Inside the oil case of a bench vacuum pump, a glass pane covers an upright slot. This part clamps the pane, and the user sees the oil against it.

Take the slot's centre as datum. The slot is 15 mm wide and 74 mm high. Pane and gaskets measure 25 × 85 mm. The gasket that this part presses on has the same opening as the slot. Four M3 screws go into bosses at 17 mm to each side and 26 mm up and down. The bosses stop the part where the gaskets have their right squeeze. The case's side wall is 22 mm from the centre.

Oil must stand behind the glass exactly as high as in the case, between a lower mark at −26.5 mm and an upper one at +28 mm. It is mineral oil at up to 90 °C, with some water. We build 2,000 pumps a year.

The part must press evenly on a gasket 85 mm high with screws only 52 mm apart, so its ends reach 16.5 mm beyond the screws to the gasket's edge. I make it a flat plate of 3 mm stainless steel, which stays stiff there. It doesn't rust in oil that carries water, and its bright face gives a light ground for reading the level. It is laser-cut and tumbled.

At 42 × 88 mm it reaches past the gasket all round and takes in the screws, with 1 mm left to the case's side wall.

Two openings of 15 × 8 mm connect the space behind the glass with the case. The lower one ends at −29 mm, below the lower mark, and lets oil in. The upper one starts at +29 mm, above the upper mark, and lets air out. Without it, trapped air would hold the level down. The screw holes are 3.4 mm.

The level behind the glass is still not exact. The squeezed gasket leaves only 1.6 mm between pane and plate, and oil climbs in so narrow a gap: 2 × 0.03 N/m / (870 kg/m³ × 9.81 m/s² × 0.0016 m) = 4.4 mm. The glass reads too high by that much, so with the lower mark at −26.5 mm the case would be 4.4 mm short of oil there. The marks are on the rating plate, and I ask its designer to put the lower one 4.5 mm higher, at −22 mm. When the glass shows oil at that mark, the case is filled to −22 − 4.4 = −26.4 mm, which is the lowest level wanted to within 0.1 mm. My plate suits the raised mark as it is: it is closed from −29 to +29 mm, so the mark has the light ground beside it. The upper mark can stay: there the error only leaves the case up to 4.4 mm short of full.

The part in FreeCAD (millimetres):

```python
"""Window plate. It clamps the glass, and is the light ground on which the level is read."""

import FreeCAD as App
import Part
from FreeCAD import Vector

WINDOW_SCREWS = [(u, v) for u in (-17, 17) for v in (-26, 26)]
WINDOW_PLATE, WINDOW_PORT, WINDOW_PORT_Z = (42, 88, 3), (15, 8), 33


def rounded_box(length, width, height, radius, y=0):
    """Box centred on (0, y), standing on z = 0, with its upright edges rounded."""
    box = Part.makeBox(length, width, height, Vector(-length / 2, y - width / 2, 0))
    upright = [e for e in box.Edges if abs(e.CenterOfMass.z - height / 2) < 1e-6]
    return box.makeFillet(radius, upright)


plate = rounded_box(*WINDOW_PLATE, 4)
cuts = [rounded_box(*WINDOW_PORT, WINDOW_PLATE[2], 1, y) for y in (WINDOW_PORT_Z, -WINDOW_PORT_Z)]
cuts += [Part.makeCylinder(1.7, WINDOW_PLATE[2], Vector(u, v, 0)) for u, v in WINDOW_SCREWS]

result = plate.cut(cuts)
Part.show(result)
```
